Please design the upper plate of a drone's hub. It ties together eight arm clamps that stand 30 mm high on a 2 mm bottom plate.

Datum: hub centre, nose along +x.
- Clamps at 22.5° and every 45° on. Each has M3 bolts 60 and 88 mm out, 12 mm either side of its line.
- Cover posts, M3: (45, ±28) and (−48, ±22).
- Controller deck: M3 screws from above at radius 53, at 45° and every 90° on. No spanner reaches below.
- Speed controllers underneath reach 96 mm out at 0° and every 45° on; cover them.
- A 72 mm power board at the centre must be reachable from above. Signal leads rise within 44 mm of the centre.

Each arm lifts 11.3 N at 325 mm radius. A hard landing puts 80 N down and 50 N forward on the plate. Outdoor use, dry. Light weight matters. 50 a year.

The plate is flat and full of holes, so I rout it from 2 mm phenolic laminate, which is light and needs no tooling.

One arm's lift gives 11.3 N × (325 − 88) mm = 2.7 N m at the outer bolts. Over the 32 mm between the plates' middles that is 84 N in the plane of the plate. Four bolt holes share it: 84 / (4 × 3 × 2) = 3.5 MPa.

The outline is an octagon, 188 mm across flats. Each flat crosses an arm and leaves 4.3 mm outside the outer bolt holes. The corners reach over the speed controllers.

A 94 mm hatch opens the way to the power board and passes the leads. It leaves 3.9 mm of laminate to the deck's holes. Those are 4.2 mm, for knurled nuts pressed in from below, so the deck's screws need no spanner. Between each clamp's bolts a 28 × 16 mm slot saves weight; the eight take out 6 cm³.

The model, in build123d:

```python
"""Top plate."""

import math
from build123d import *

M3_CLEAR = 3.4
ARMS = 8
ARM_STEP = 360 / ARMS
PLATE_T = 2
HUB_APOTHEM = 94
HUB_CORNER = 12
ROOT_BOLTS_X, ROOT_BOLT_Y = (60, 88), 12
ARM_WINDOW_AT, ARM_WINDOW = 74, (28, 16)  # in the top plate only, since the bottom one carries the legs
HATCH_D = 94
DECK_SCREW_R = 53
DECK_NUT_HOLE = 4.2
TAB_CORNER = 5
COVER_POSTS = [(x, side * y) for x, y in ((45, 28), (-48, 22)) for side in (1, -1)]  # the cover, which carries the compass, fits one way only


def polar(radius, degrees):
    return radius * math.cos(math.radians(degrees)), radius * math.sin(math.radians(degrees))


def turned(x, y, degrees):
    """The point x, y after a turn about the hub's axis."""
    spot = Vector(x, y).rotate(Axis.Z, degrees)
    return spot.X, spot.Y


ARM_BEARINGS = [ARM_STEP * (k + 0.5) for k in range(ARMS)]
CLAMP_SPOTS, ROOT_SPOTS = ([turned(x, y, bearing) for bearing in ARM_BEARINGS for y in (ROOT_BOLT_Y, -ROOT_BOLT_Y)] for x in ROOT_BOLTS_X)
DECK_SCREWS = [polar(DECK_SCREW_R, 45 + 90 * k) for k in range(4)]


def hub_outline(*tabs):
    """The octagon of both hub plates; each tab is its sizes and its bearing, and grows out of a corner."""
    root = ROOT_BOLTS_X[1]
    with BuildSketch() as sketch:
        RegularPolygon(HUB_APOTHEM, ARMS, major_radius=False)
        fillet(sketch.vertices(), HUB_CORNER)
        blends = [Vector(v) for v in sketch.vertices()]
        for (reach, wide, narrow), bearing in tabs:
            Polygon(*[turned(x, y, bearing) for x, y in ((root, -wide / 2), (reach, -narrow / 2), (reach, narrow / 2), (root, wide / 2))], align=None)
        if tabs:
            fillet([v for v in sketch.vertices() if Vector(v) not in blends], TAB_CORNER)
    return sketch.sketch


with BuildPart() as plate:
    with BuildSketch():
        add(hub_outline())
        Circle(HATCH_D / 2, mode=Mode.SUBTRACT)
        with PolarLocations(ARM_WINDOW_AT, ARMS, ARM_BEARINGS[0]):
            SlotOverall(*ARM_WINDOW, rotation=90, mode=Mode.SUBTRACT)
    extrude(amount=PLATE_T)
    with Locations(*CLAMP_SPOTS, *ROOT_SPOTS, *COVER_POSTS):
        Hole(M3_CLEAR / 2)
    with Locations(*DECK_SCREWS):
        Hole(DECK_NUT_HOLE / 2)

result = plate.part
```
